Two battery packs lie side by side on a flat wooden tray in a drone. Straps hold them down, but nothing yet keeps them from sliding forward or back and upsetting the balance.

- Each pack is 62 wide, 190 long and 76 tall, weighs 1.75 kg, and has its long edges rounded to 5 mm. There are 2.2 mm between the two.
- One stop goes at each end of the pair, on the tray.
- The tray is 148 wide and ends 7 mm behind the packs.
- A stop holds both packs at 3 g: 2 x 1.75 x 9.81 x 3 = 103 N.
- Packs are lifted in and out by hand several times a day, and vary slightly in length.
- 300 stops a year.

As the straps already hold the packs down, a stop only has to catch the foot of their end faces. A low cleat does that and is no obstacle when a pack is lifted out.

I rout it from 2 mm plywood, which glues well to a wooden tray. It is 120 x 6 mm. The length spans nearly both packs, which are 126 mm wide together. The 6 mm fit into the 7 mm behind the packs, with 0.5 mm of play for their length and 0.5 mm to the tray's end.

The load is small for it. Each pack bears on the 52 mm between its rounded edges: 103 N / (2 x 52 x 2 mm) = 0.5 MPa. The glue sees 103 / 720 = 0.14 MPa. The corners are rounded to 2 mm so that they don't catch a pack's wrapping.

CAD program (OpenSCAD, mm):

```openscad
// Pack stop. A cleat on the tray at each end of the packs.

$fn = 96;

PLATE = 2;  // plywood and laminate sheet
PACK_STOP = [120, 6];
CORNER = 2;

module plate(thickness = PLATE) {
    linear_extrude(thickness) children();
}

plate()
    offset(r = CORNER)
        square([PACK_STOP.x - 2 * CORNER, PACK_STOP.y - 2 * CORNER], center = true);
```
